When a drone's arm is raised, a sprung cross bar snaps in behind the hinge and holds it up. Please design that bar.

It lies across two cheeks whose outer faces are 35 mm apart and inner faces 18.2 mm apart. It slides in matching slots 6.1 mm high, 5.5 mm back from its locked place. In the middle of its length a coil spring, 4.5 mm outside, pushes it forward with 4 N, rising to 8.5 N; the spring must not wander off. The bar bears on two sloping aluminium heels, each 3.5 mm wide and centred 6.25 mm from the middle. A hard landing presses them against it with 230 N together, at right angles to its travel.

The user draws it with finger and thumb on two bought M3 thumb screws, 6 mm long under 12 mm heads, one at each end. It gets wet grass and dust; 1,200 a year.

A plain round bar slides in the slots and rides up the heels, so I start from 6 mm stainless 303, which turns well and needs no coating that would wear off.

It is 35.4 mm long. That is 0.4 mm more than the cheeks, so the thumb screws tighten on the bar's ends and leave it free to slide. Each end is drilled 9 mm deep for the M3 thread. The holes stop 8.7 mm from the middle, so the heels press on solid metal.

A flat-bottomed seat, 4.8 mm across and 2 mm deep, is milled into the middle and keeps the spring in place. It is also the weakest section: 115 N x 7 mm on about 17 mm³ gives some 47 MPa, which is low for this steel. Small 0.2 mm chamfers ease the ends into the slots.

CAD program (FreeCAD, mm):

```python
"""Lock pin."""

import FreeCAD as App
import Part
from FreeCAD import Vector

POST_EDGE = 0.2
CLEVIS_W = 35
LOCK_D = 6
LOCK_L = CLEVIS_W + 0.4
LOCK_DRILL = 9
SPRING_WELL_D = 4.8
SPRING_SEAT = 1


def pillar(diameter, length, drilled):
    post = Part.makeCylinder(diameter / 2, length)
    rims = [e for e in post.Edges if isinstance(e.Curve, Part.Circle)]
    post = post.makeChamfer(POST_EDGE, rims)
    for z in (0, length - drilled):
        post = post.cut(Part.makeCylinder(3 / 2, drilled, Vector(0, 0, z)))
    return post


pin = pillar(LOCK_D, LOCK_L, LOCK_DRILL)
# seat of the spring
well = Part.makeCylinder(SPRING_WELL_D / 2, LOCK_D, Vector(-SPRING_SEAT, 0, LOCK_L / 2), Vector(-1, 0, 0))
pin = pin.cut(well)

result = pin
Part.show(result)
```
